A flat air cylinder in a welding clamp needs its piston.
- Bore: oval with round ends, 62 x 36 mm, hard anodised aluminium.
- Rod: a 12 mm seat, 19.5 mm long, through the middle, with an O-ring in the rod. The piston is held between a 16 mm shoulder and a 16 mm round nut.
- Seal: a moulded oval, 4.6 mm wide, standing on a root of 55 x 29 mm.
- Guide strip: PTFE, 8 x 1.5 mm, cut to length.
- The end faces of the caps are 77 mm apart. A stroke of 54.5 mm and a bumper standing 1.5 mm proud leave 21 mm for the piston, including some clearance in front.
- Force at 6 bar: 1,172 N from the nut's side, 1,052 N from the rod's side.
- Wanted: 1,200 a year.

Metal must not touch the bore, so the body is 0.35 mm smaller all round, 61.3 x 35.3 mm, and the PTFE strip does the guiding. A thickness of 20.5 mm uses the room and leaves 0.5 mm in front. It is also 1 mm more than the rod's seat, so the nut always clamps the piston and never the rod's step.

The seal's groove is 5 mm wide and the strip's 8.2 mm, with 2.4 mm of metal between them. The strip's groove is 1.62 mm deep measured from the bore, which leaves the strip 0.12 mm of play.

An oval can't be turned, so the piston is milled from 6061 plate, and a disc cutter follows the outline for both grooves. The hole is 12.03 mm, with a 0.6 mm lead on the rod's side that lets the O-ring in without cutting it.

The model, in CadQuery:

```python
"""Piston."""

import cadquery as cq

EDGE = 0.5
BORE_W = 62
BORE_H = 36
PISTON_T = 20.5
PISTON_PLAY = 0.35
PISTON_GLAND, PISTON_GROOVE, PISTON_SEAL_Z = 3.5, 5, 5
BAND_T, BAND_W, BAND_Z, BAND_PLAY = 1.5, 8, 14, 0.12
ROD_SEAT_D = 12

BAND_GLAND = BAND_T + BAND_PLAY
PISTON_GROOVES = [(PISTON_SEAL_Z, PISTON_GROOVE, PISTON_GLAND), (BAND_Z, BAND_W + 0.2, BAND_GLAND)]
PISTON_BORE, PISTON_LEAD = ROD_SEAT_D + 0.03, 0.6

part = (
    cq.Workplane("XY")
    .slot2D(BORE_W - 2 * PISTON_PLAY, BORE_H - 2 * PISTON_PLAY)
    .extrude(PISTON_T)
    .faces("|Z")
    .edges()
    .chamfer(EDGE)
)

for z, width, gland in PISTON_GROOVES:
    groove = (
        cq.Workplane("XY", origin=(0, 0, z - width / 2))
        .slot2D(BORE_W, BORE_H)
        .slot2D(BORE_W - 2 * gland, BORE_H - 2 * gland)
        .extrude(width)
    )
    part = part.cut(groove)

result = (
    part.faces(">Z")
    .workplane(origin=(0, 0, PISTON_T))
    .hole(PISTON_BORE)
    .faces("<Z")
    .edges("%CIRCLE")
    .edges(cq.selectors.RadiusNthSelector(0))
    .chamfer(PISTON_LEAD)
)
```
